A vehicle's control units need a place above its battery. Datum: floor plate, on the vehicle's centre line; x forward, y left, z up, in mm.

1. Floor threads: M6 at x ±50, y ±263.
2. Battery: x −220 to 10, y ±220, 190 high. It slides in from the rear.
3. Units with M3 ears, as x pairs at y: 9/101 at ±195; 21/89 at 55 and 120; 14/96 at −35; −171/−75 at −150; −174/−72 at 10; −164/−82 at 165.
4. Two cable rails: M3 at x −10 and −57, y ±218.
5. An isolator needs an upright face at y 245: M3 at x 9 and 101, z 109 and 149.
6. Load 5 kg, with driving shocks.
7. Room: y ±280, x up to 170.
8. 100 a year.

One bent sheet does it all: a hat section that stands over the battery on two feet. It is S235, cut by laser, bent four times, tapped and zinc plated. A welded stand would need more pieces and a fixture.

The inside is 484 mm wide and 206 mm high, which leaves the battery 22 mm at each side and 16 mm above. The left leg's outer face lies at 245 mm, so the isolator screws straight onto it. The sheet is 300 mm long, enough for both rows of units.

Thickness comes from the threads. In 3 mm an M3 screw has six turns, and no nuts are needed over the battery; 1.5 mm would give three. With 5 kg and its own weight the top sags under 1 mm, even if it is only propped at its edges. The feet are 26 mm wide and have 7 mm holes for the M6 screws.

The model, in build123d:

```python
"""Shelf, drawn where it stands in the vehicle: the brief's datum, midway between the floor threads, lies at x -205, y 0, z 136."""

import math
from functools import cache
from typing import NamedTuple
from build123d import *

CHASSIS_Z = 128
CHASSIS_T = 8
FLOOR_Z = CHASSIS_Z + CHASSIS_T
BREAKER_AT = (-150, 265)
BREAKER = (80, 70, 76)
SHELF_X, SHELF_HALF, SHELF_Z, SHELF_T, SHELF_FOOT = (-390, -90), 245, 345, 3, 26
RAIL_X = (-215, -262)
RAIL_HALF = 200
UNITS = {"Wheel driver": (((-150, -195), (-150, 195)), (80, 70, 38)),
         "Contactor": (((-150, 55), (-150, 120)), (56, 50, 58)), "Fuse block": (((-150, -35),), (70, 104, 36)),
         "Safety controller": (((-328, -150),), (84, 120, 58)), "Computer": (((-328, 10),), (90, 140, 52)), "Converter": (((-328, 165),), (70, 110, 40))}


def sin(angle):
    return math.sin(math.radians(angle))


def cos(angle):
    return math.cos(math.radians(angle))


def outline(*corners, plane=Plane.XY):
    """A face through corners (x, y) or (x, y, radius)."""
    if sum(a[0] * b[1] - a[1] * b[0] for a, b in zip(corners, corners[1:] + corners[:1])) < 0:
        corners = corners[::-1]
    face = Face(Wire.make_polygon([c[:2] for c in corners]))
    for x, y, *radius in corners:
        if radius:
            face = face.fillet_2d(radius[0], [face.vertices().sort_by_distance((x, y, 0))[0]])
    return plane * face


def turned(*corners):
    """The half section of a round piece through corners (diameter, z) or (diameter, z, chamfer)."""
    points, plain = [], [Vector(c[0] / 2, c[1]) for c in corners]
    for k, corner in enumerate(corners):
        sides = (plain[k - 1], plain[(k + 1) % len(plain)])
        points += [plain[k] + (p - plain[k]).normalized() * corner[2] for p in sides] if len(corner) > 2 else [plain[k]]
    return outline(*[(p.X, p.Y) for p in points], plane=Plane.XZ)


def on(points, z=0.0, flip=False):
    """Places on a level face; flip: on one that looks down."""
    return [Location((x, y, z), (180 * flip, 0, 0)) for x, y in points]


def grid(across, along, x=0, y=0):
    return [(x + i * across / 2, y + k * along / 2) for i in (-1, 1)[:2 if across else 1] for k in (-1, 1)[:2 if along else 1]]


def cut_round(places, *corners):
    tool = Solid.revolve(turned(*corners), 360, Axis.Z)
    add([place * tool for place in places], mode=Mode.SUBTRACT, clean=False)


def drill(places, diameter, depth, above=0):
    cut_round(places, (0, above), (diameter, above), (diameter, -depth), (0, -depth))


def course(start, heading, legs, left=0.0):
    """Edges along straights (a length) and bends (radius, angle to the left), shifted to the left."""
    at, edges = Vector(start) + Vector(-sin(heading), cos(heading)) * left, []
    for leg in legs:
        if isinstance(leg, tuple):
            radius = math.copysign(leg[0], leg[1]) - left
            centre = at + Vector(-sin(heading), cos(heading)) * radius
            middle, end = (centre + Vector(sin(heading + a), -cos(heading + a)) * radius for a in (leg[1] / 2, leg[1]))
            edges.append(Edge.make_three_point_arc(at, middle, end))
            heading += leg[1]
        else:
            end = at + Vector(cos(heading), sin(heading)) * leg
            edges.append(Edge.make_line(at, end))
        at = end
    return edges


class Strip(NamedTuple):
    """The section of a bent sheet or bar: the metal lies to the left of its course."""
    start: tuple
    heading: float
    legs: tuple
    thickness: float

    def face(self, plane=Plane.XY):
        right, left = course(*self[:3]), course(*self)
        ends = [Edge.make_line(right[k] @ t, left[k] @ t) for k, t in ((0, 0), (-1, 1))]
        face = Face(Wire(right + left + ends))
        return plane * (face if face.normal_at().Z > 0 else -face)


SHELF_SCREWS = grid(100, 2 * (SHELF_HALF + 18), -205)
BREAKER_FACE = Plane((BREAKER_AT[0], SHELF_HALF, BREAKER_AT[1]), (-1, 0, 0), (0, 1, 0)).location
BREAKER_SCREWS = grid(BREAKER[0] + 12, 40)


def unit_screws(unit):
    return grid(UNITS[unit][1][0] + 12, 0)


UNIT_SCREWS = [(x + u, y + v) for unit, (spots, _) in UNITS.items() for x, y in spots for u, v in unit_screws(unit)]
RAIL_SCREWS = [p for x in RAIL_X for p in grid(0, 2 * (RAIL_HALF + 18), x)]


def hat(half, z, height):
    """A hat section across the vehicle, standing on z."""
    inside, outside = SHELF_T, 2 * SHELF_T
    leg = height - 2 * outside
    return Strip((-half - SHELF_FOOT, z), 0, (SHELF_FOOT - inside, (outside, 90), leg, (inside, -90), 2 * (half - outside), (inside, -90), leg, (outside, 90), SHELF_FOOT - inside), SHELF_T)


SHELF_STRIP = hat(SHELF_HALF, FLOOR_Z, SHELF_Z - FLOOR_Z)


@cache
def make_shelf():
    """Bridges the battery."""
    with BuildPart() as shelf:
        extrude(SHELF_STRIP.face(Plane.YZ.offset(SHELF_X[0])), SHELF_X[1] - SHELF_X[0])
        drill(on(UNIT_SCREWS + RAIL_SCREWS, SHELF_Z), 3, SHELF_T)
        drill([BREAKER_FACE * place for place in on(BREAKER_SCREWS)], 3, SHELF_T)
        drill(on(SHELF_SCREWS, FLOOR_Z + SHELF_T), 7, SHELF_T)
    return shelf.part


result = make_shelf()
```
